Please design the floor of a benchtop robot's base. It carries about 6 kg of electrics and lets cooling air in. Datum, in mm: centreline x 0, machine front y 0, bench z 0.

- Frame underside: z 21.5. Threads: M6 for the feet at (±244, 130/560); M4 at (±244, 235/375), (±60, 591), (±180, 591).
- Deck skirts: inner faces x ±268.5, M4 screws at y 130/305/480, z 33.5.
- Columns: beyond x ±250 and y 525, from z 22 up.
- Front and rear panels leave y 88 to 633.
- M4 fixings, screwed from above: drives (57, 107/158/382/418/505); computer (-221/-121, 316/514); filter (143/217, 555); supply (182, 186/358), with screw heads beneath at (143.5/220.5, 213.5/330.5).
- Circuit board, M3: (-220/-90, 130/240), (-101, 170).
- The axis screw's support screws, M5 x 12 countersunk, heads flush at z 38, (±16, 91/470/532.5), must come out from below.
- Seven earth studs.

300 a year.

The pan is a tray with many holes and no heavy load, so I laser it from 1.5 mm galvanised steel and fold two lips. The zinc needs no paint and gives the earth studs bare metal.

It is 536.5 mm wide, which leaves 0.25 mm to each skirt, and the screws draw that home. The lips are 22 mm high, enough for the skirt screws at z 33.5. Behind y 524 I cut away lips and bends, because they would run into the column feet. The flat floor runs on beneath them.

Nobody can hold a nut under a machine on its feet, so the equipment gets press-in M4 nuts in 5.4 mm holes, and the board gets press-in standoffs. Four 8 mm holes clear the supply's screw heads. Six openings let a key reach the axis supports and let their screws out. The screws' heads measure up to 11.2 mm, so a 10 mm opening would pass the key but trap a loosened screw above the floor. The four rear openings are therefore 12 mm holes. The front two are notches in the pan's edge, 12 mm wide and back to y 101, which leaves 13 mm behind the front panel; a 12 mm opening centred on the screws would leave only 9. A loose screw is 12 mm long and has 16.5 mm of height under the axis, so it can move back to them. The monitor's 9 mm lead crosses the rearmost pair at about y 535, in the way of key and screw, so I ask the wiring's designer to tie it back to y 545 there.

Air enters by 22 slots of 90 x 5 mm between y 125 and 425, about 98 cm² in all.

The model, in CadQuery:

```python
"""Floor pan."""

import cadquery as cq

CLEAR = {3: 3.4, 4: 4.5, 5: 5.5, 6: 6.6, 8: 9}  # ISO 273 medium
CLINCH_HOLE, STANDOFF_HOLE = 5.4, 4.2  # M4 self-clinching nut; M3 standoff or nut
SHEET, BEND_R = 1.5, 1.5
SHEET_PLAY, LAP_PLAY = 1, 0.25  # round a folded and coated piece; at a flange that its screws draw home
BEND = SHEET + BEND_R  # what a square bend takes of each leg
BASE_W, BASE_D, FOOT_H, DECK_Z = 540, 635, 20, 144
DECK_Y = 88  # seam between deck and front panel
FLOOR_Z = FOOT_H + SHEET
FRAME_T = 12
FRAME_X = 250
SIDE_Y1 = 633
SIDE_X = FRAME_X - FRAME_T / 2
FOOT_Y = (130, 560)
FLOOR_SCREW_Y, CROSS_SCREW_X = (235, 375), (-180, -60, 60, 180)
SKIRT_SCREW_Y, SKIRT_SCREW_Z, FLOOR_LIP = (130, 305, 480), 33.5, 22
COLUMN_T = 30
COLUMN_D = 110
BED_L = 500
SHOULDER_X = 378
LIP = 4
BEARING_W = 8
SPIGOT = 2.5
IDLE_T = 12
CAP_GAP = 0.5
Y_BED_Y = 85
CROSS_Y = Y_BED_Y + BED_L + FRAME_T / 2
XY_LENGTH, XY_FOOT_X, XY_MOTOR_AT = SHOULDER_X - IDLE_T, 16, -78
BLOCK_T = LIP + 2 * BEARING_W + SPIGOT - CAP_GAP
MOTOR_PLATE_FOOT = 8.5
WALL_X = 72
WALL_FOOT_SCREWS = [(WALL_X - 15, y) for y in (107, 158, 382, 418, 505)]
SUPPLY_AT = (182, 272)
SUPPLY_SCREWS = [(x, y) for x in (-38.5, 38.5) for y in (-58.5, 58.5)]
SUPPLY_PLATE_SCREWS = [(0, -86), (0, 86)]
FILTER_AT = (180, 555)
FILTER_SCREWS = [(-37, 0), (37, 0)]
PC_AT = (-171, 415)
PC_SCREWS = [(x, y) for x in (-50, 50) for y in (-99, 99)]
HEAD_ROOM = 8
KEY_ROOM, KEY_NOTCH = 12, 20  # an M5 countersunk head, up to 11.2, passes; length of the front notches, centred on their screws
BOARD_AT = (-155, 185)
BOARD_SCREWS = [*((x, y) for x in (-65, 65) for y in (-55, 55)), (54, -15)]  # the fifth post bears the push on terminals and fuses
EARTH_AT = {"inlet": (95, 570), "0 V": (150, 140), "front panel": (-120, 104), "head": (-190, 545),
            "deck": (-259, 180), "left hatch": (-259, 280), "right hatch": (259, 280)}  # studs in the floor pan
VENTS = (90, 5, 14, 22)  # length, width, pitch, count


def shifted(spots, at):
    return [(x + at[0], y + at[1]) for x, y in spots]


FEET = [(x, y) for x in (-SIDE_X, SIDE_X) for y in FOOT_Y]
FLOOR_SCREWS = [(x, y) for x in (-SIDE_X, SIDE_X) for y in FLOOR_SCREW_Y] + [(x, CROSS_Y) for x in CROSS_SCREW_X]
SKIRT_SCREWS = [(y, SKIRT_SCREW_Z) for y in SKIRT_SCREW_Y]
FLOOR_GEAR = [*WALL_FOOT_SCREWS, *shifted(PC_SCREWS, PC_AT), *shifted(FILTER_SCREWS, FILTER_AT), *shifted(SUPPLY_PLATE_SCREWS, SUPPLY_AT)]
FOOT_SCREWS = [(SHOULDER_X - z, y) for z in (XY_LENGTH + IDLE_T / 2, LIP - BLOCK_T / 2, XY_MOTOR_AT + MOTOR_PLATE_FOOT) for y in (-XY_FOOT_X, XY_FOOT_X)]

half = BASE_W / 2 - SHEET - LAP_PLAY
length, width, pitch, count = VENTS
front = DECK_Y + 0.5

pan = (
    cq.Workplane("XY", origin=(0, front, FOOT_H))
    .box(2 * half, SIDE_Y1 - front, FLOOR_LIP, centered=(True, False, False))
    .edges("|Y").edges("<Z").fillet(BEND)
    .faces("<Y or >Y or >Z").shell(-SHEET)
)

notch_x = half - BEND - SHEET + COLUMN_T
column_notches = (
    cq.Workplane("XY")
    .pushPoints([(-notch_x, BASE_D), (notch_x, BASE_D)])
    .box(2 * COLUMN_T, 2 * (COLUMN_D + SHEET_PLAY), DECK_Z, centered=(True, True, False))
    .edges("|Z").fillet(SHEET)
)
skirt_holes = cq.Workplane("YZ").pushPoints(SKIRT_SCREWS).circle(CLINCH_HOLE / 2).extrude(BASE_W / 2, both=True)

keys = [(y, Y_BED_Y + x) for x, y in FOOT_SCREWS]  # the axis screw's support screws come out with the pan in place
key_notches = (
    cq.Workplane("XY", origin=(0, 0, FOOT_H))
    .pushPoints(keys[:2])
    .box(KEY_ROOM, KEY_NOTCH, 4 * SHEET)
    .edges("|Z").fillet(2)
)

pan = pan.cut(column_notches).cut(skirt_holes).cut(key_notches)

pan = (
    pan.copyWorkplane(cq.Workplane("XY", origin=(0, 0, FLOOR_Z)))
    .pushPoints(FEET).hole(CLEAR[6], SHEET)
    .pushPoints([*FLOOR_SCREWS, *EARTH_AT.values()]).hole(CLEAR[4], SHEET)
    .pushPoints(FLOOR_GEAR).hole(CLINCH_HOLE, SHEET)
    .pushPoints(shifted(SUPPLY_SCREWS, SUPPLY_AT)).hole(HEAD_ROOM, SHEET)
    .pushPoints(keys[2:]).hole(KEY_ROOM, SHEET)
    .pushPoints(shifted(BOARD_SCREWS, BOARD_AT)).hole(STANDOFF_HOLE, SHEET)
)

# air inlet under the Y bed
vents = (
    cq.Workplane("XY", origin=(0, Y_BED_Y + BED_L / 2 - 60, FOOT_H))
    .rarray(length, pitch, 1, count)
    .slot2D(length, width)
    .extrude(SHEET)
)

result = pan.cut(vents)
```
